Each of the 47 control terminals of a circuit breaker holds a wire's fork lug under an M3 x 6 pan screw, and needs something between screw head and lug that presses the lug flat and doesn't drag it round as the screw is tightened. The screw's head is 5.6 across, and it threads into an upright brass strip 7 wide and 1.5 thick; insulating barriers stand on both sides of the strip, 8.7 apart, and a ledge lies at least 6 below the screw's axis. At 25,000 breakers that makes 1,175,000 a year.

More than a million a year, each a few millimetres across, calls for a part that one press stroke finishes. It is a flat square of 0.8 mm steel strip, pierced and blanked together, then tumbled and zinc plated.

The square is 7 x 7, as wide as the strip behind it, and reaches 0.7 beyond the screw's head on each side. Its shape is what stops the lug from being dragged round. Over its corners, rounded to 0.8, it measures 9.2, and the barriers are only 8.7 apart, so it can turn a little and then catches. A round washer of 7 would spin with the screw. The corners swing 4.6 from the axis and clear the ledge at 6.

The hole is 3.2 for the M3 screw. At 0.8 thick the clamp leaves 5.2 of the screw's length, of which the strip's thread takes 1.5 and the lug has the rest.

The model, in build123d:

```python
"""Wire clamp."""

from functools import cache
from math import radians, tan
from build123d import *

def span(middle, size):
    return (middle - size / 2, middle + size / 2)


O = (0, 0)
STRIP_HEAD = 7
CLAMP_T = 0.8
CUT = Mode.SUBTRACT
AXES = {"x": (1, 0, 0), "y": (0, 1, 0), "z": (0, 0, 1)}


def point(axis, at, along):
    return {"x": (along, *at), "y": (at[0], along, at[1]), "z": (*at, along)}[axis]


def toward(axis, at, start, end):
    """A plane at start whose normal looks toward end."""
    return Plane(point(axis, at, start), x_dir=AXES["y" if axis == "x" else "x"], z_dir=Vector(AXES[axis]) * (end - start))


def rounds(axis, places, d, start, end, mode=Mode.ADD, draft=0):
    """Bosses or holes of diameter d at start; draft narrows them toward end."""
    length, foot = abs(end - start), (Align.CENTER, Align.CENTER, Align.MIN)
    with Locations([toward(axis, at, start, end).location for at in places]):
        if draft:
            Cone(d / 2, d / 2 - length * tan(radians(draft)), length, align=foot, mode=mode)
        else:
            Cylinder(d / 2, length, align=foot, mode=mode)


def holes(axis, places, d, start, end, draft=0):
    rounds(axis, places, d, start, end, CUT, draft)


def prism(sketch, axis, start, end, mode=Mode.ADD):
    plane = {"x": Plane.YZ, "y": Plane.XZ, "z": Plane.XY}[axis]
    extrude(Pos(point(axis, O, start)) * (plane * sketch), end - start, dir=AXES[axis], mode=mode)


def outline(*corners):
    """A polygon of corners (u, v), or (u, v, radius) where they are rounded."""
    if sum(p[0] * q[1] - q[0] * p[1] for p, q in zip(corners, corners[1:] + corners[:1])) < 0:
        corners = corners[::-1]
    with BuildSketch(mode=Mode.PRIVATE) as sketch:
        Polygon(*[c[:2] for c in corners], align=None)
        for corner in corners:
            if corner[2:]:
                fillet(sketch.vertices().sort_by_distance((*corner[:2], 0))[0], corner[2])
    return sketch.sketch


def window(u, v, radius):
    return outline(*[(u[i], v[j], radius)[:3 if radius else 2] for i, j in ((0, 0), (1, 0), (1, 1), (0, 1))])


@cache
def make_wire_clamp():
    with BuildPart() as clamp:
        prism(window(span(0, STRIP_HEAD), span(0, STRIP_HEAD), 0.8), "z", 0, CLAMP_T)
        holes("z", [O], 3.2, 0, CLAMP_T)
    return clamp.part


result = make_wire_clamp()
```
